Cranked arm that carries a robot's thumb out of a slot in the palm. Datum: the upright swing axis at mid-slot.

- Shaft: 5 mm, removable downward; bearing flanges 8.5 mm apart.
- Slot: 9 mm high.
- Swing cylinder: eye 2.2 mm thick on a 2 mm pin put in from below and screwed into the far side of its fork, M2; 9 mm from the axis at 210°; 250 N peak.
- Thumb pivot: along x at y 17.5, z 5, centred on x 24; a 4 x 18 mm pin, fast in this part. The thumb's lugs are 8.6 mm apart.
- Base cylinder: same eye, 8.2 mm beyond the pivot and 2.8 mm below, same screwed pin from +x; 250 N peak.
- The thumb leans outward 3.5 to 48.5° from upright. Stop it 2° past the upright end, on its foot face, 5.5 mm from the pivot.
- Thumb leads pass through the middle.
- Peak thumb moment 2.1 N m, about x; the middle of the thumb's pad reaches 140 mm from the swing axis.
- 200 a year.

Everything that holds the thumb goes through a slot 9 mm high, and any bending here is magnified at a thumb tip some 140 mm away. So I want steel: it is nearly three times as stiff as aluminium in the same section. Stainless 420 also suits the pressed pin and the narrow forks.

The arm is 5.5 mm wide and 5 mm high. It takes the 2.1 N m mostly as twist, about 2,100 / (0.21 x 5.5 x 5²) = 73 MPa of shear.

The hub is 8.4 mm high, for 0.1 mm of play in all. An M3 set screw, reached through the slot, clamps the shaft, which can be drawn out downward once it is loose.

Both cylinder eyes sit in forks slotted 2.4 mm, so their pins are held on both sides. The head is 8.4 mm wide between the thumb's lugs. A horn on it meets the thumb's foot at 1.5° from upright, and a 2.4 mm slot in its top lets the leads through. It is milled from solid, from several sides.

The model, in CadQuery:

```python
"""Swing bracket. The cranked arm that carries the thumb out through the slot."""

import math
import cadquery as cq

PRESS = 0.02  # seats of dowels and spherical bearings are reamed so much under size
RUN = 0.03  # play of a pivot
GAP = 0.1  # side play of a lug in its fork
EYE_X = 1.2
SWING_LEVER = (9, 210)
SWING_SHAFT = (5, 24)
SWING_HUB = 4.2
SET_SCREW_ANGLE = -42
BASE_PIN = (4, 18)
BASE_HEAD = 4.2
BASE_STOP = 35
THUMB_PIVOT, BASE_EYE = (24, 17.5, 5), (8.2, -2.8)  # on the swing bracket; the base cylinder's eye from that pivot
THUMB_BENT = (-36.5, 18.5, 23.5)
COVER_Z = (5.5, 49.5)
X = cq.Vector(1, 0, 0)
Z = cq.Vector(0, 0, 1)


def polar(radius, degrees, about=(0, 0)):
    return about[0] + radius * math.cos(math.radians(degrees)), about[1] + radius * math.sin(math.radians(degrees))


def oblong(a, b, width, z0, z1):
    """A slot between the centres a and b."""
    return (
        cq.Workplane("XY", origin=(0, 0, z0))
        .center((a[0] + b[0]) / 2, (a[1] + b[1]) / 2)
        .slot2D(math.dist(a, b) + width, width, math.degrees(math.atan2(b[1] - a[1], b[0] - a[0])))
        .extrude(z1 - z0)
    )


def hole(body, d, at, way, depth):
    return body.cut(cq.Workplane(obj=cq.Solid.makeCylinder(d / 2, depth, cq.Vector(at), way)))


def lead_in(body, d, at, way, size=0.3):
    """The chamfer or countersink at the mouth of a hole."""
    return body.cut(cq.Workplane(obj=cq.Solid.makeCone(d / 2 + size, d / 2, size, cq.Vector(at), way)))


def reamed(body, d, at, way, depth, mouth=0.3):
    return lead_in(hole(body, d, at, way, depth), d, at, way, mouth)


def seat(body, d, at, way, depth):
    """The press seat of a dowel or spherical bearing."""
    return reamed(body, d - PRESS, at, way, depth)


def fork_pin_hole(body, at, way, half):
    """The hole for an eye's pin, which slides in from that way through the near side of the fork and is screwed into the far side: the 2 mm hole there is an M2 thread."""
    body = reamed(body, 2 + RUN, cq.Vector(at) + way * half, way * -1, half, 0.2)
    return hole(body, 2, at, way * -1, half)


x, y, z = THUMB_PIVOT
eye, lever = (y + BASE_EYE[0], z + BASE_EYE[1]), polar(*SWING_LEVER)
stop = [(y + u, z + COVER_Z[0] + u * math.tan(math.radians(THUMB_BENT[0] + BASE_STOP))) for u in (-3.2, -5.8)]

# the thumb base's foot stops on the horn
bracket = (
    cq.Workplane("YZ", origin=(x - BASE_HEAD, 0, 0))
    .moveTo(8.5, -2.5)
    .lineTo(16, -2.5)
    .lineTo(*polar(2.3, -75, eye))
    .threePointArc(polar(2.3, 0, eye), polar(2.3, 62, eye))
    .lineTo(*polar(3.6, 62, (y, z)))
    .threePointArc(polar(3.6, 76, (y, z)), (y, z + 3.6))
    .lineTo(stop[0][0], z + 3.6)
    .lineTo(*stop[0])
    .lineTo(*stop[1])
    .lineTo(stop[1][0], z)
    .lineTo(8.5, z)
    .close()
    .extrude(2 * BASE_HEAD)
)
leads = cq.Workplane("XY", origin=(x - EYE_X, 0, z + 3.6)).box(2 * EYE_X, y, 15 - (z + 3.6), centered=False)
bracket = bracket.cut(leads)  # the leads

hub = (
    cq.Workplane("XY", origin=(0, 0, -SWING_HUB))
    .moveTo(5.4, -2)
    .lineTo(5.4, 2)
    .lineTo(*polar(SWING_HUB, 63))
    .threePointArc((-SWING_HUB, 0), polar(SWING_HUB, -63))
    .close()
    .extrude(2 * SWING_HUB)
    .rotate((0, 0, 0), (0, 0, 1), SET_SCREW_ANGLE)
)
bracket = (
    bracket.union(oblong((0, 0), (x, 11.5), 5.5, -2.5, 2.5))
    .union(hub)
    .union(oblong((0, 0), lever, 4.8, -3.8, 3.8))
)

lever_fork = (
    cq.Workplane("XY", origin=(SWING_HUB + GAP, -4, -EYE_X))
    .box(13 - (SWING_HUB + GAP), 8, 2 * EYE_X, centered=False)
    .rotate((0, 0, 0), (0, 0, 1), SWING_LEVER[1])
)
eye_fork = cq.Workplane("XY", origin=(x - EYE_X, y + 4.2, -10)).box(2 * EYE_X, 35 - (y + 4.2), 25, centered=False)
bracket = bracket.cut(lever_fork).cut(eye_fork)

bracket = reamed(bracket, SWING_SHAFT[0] + 0.01, (0, 0, -SWING_HUB), Z, 2 * SWING_HUB)
bracket = hole(bracket, 3, (0, 0, 0), cq.Vector(*polar(1, SET_SCREW_ANGLE), 0), 6)
bracket = fork_pin_hole(bracket, (*lever, 0), Z * -1, 3.8)
bracket = seat(bracket, BASE_PIN[0], (x + BASE_HEAD, y, z), X * -1, 2 * BASE_HEAD)
bracket = fork_pin_hole(bracket, (x, *eye), X, BASE_HEAD)

result = bracket
```
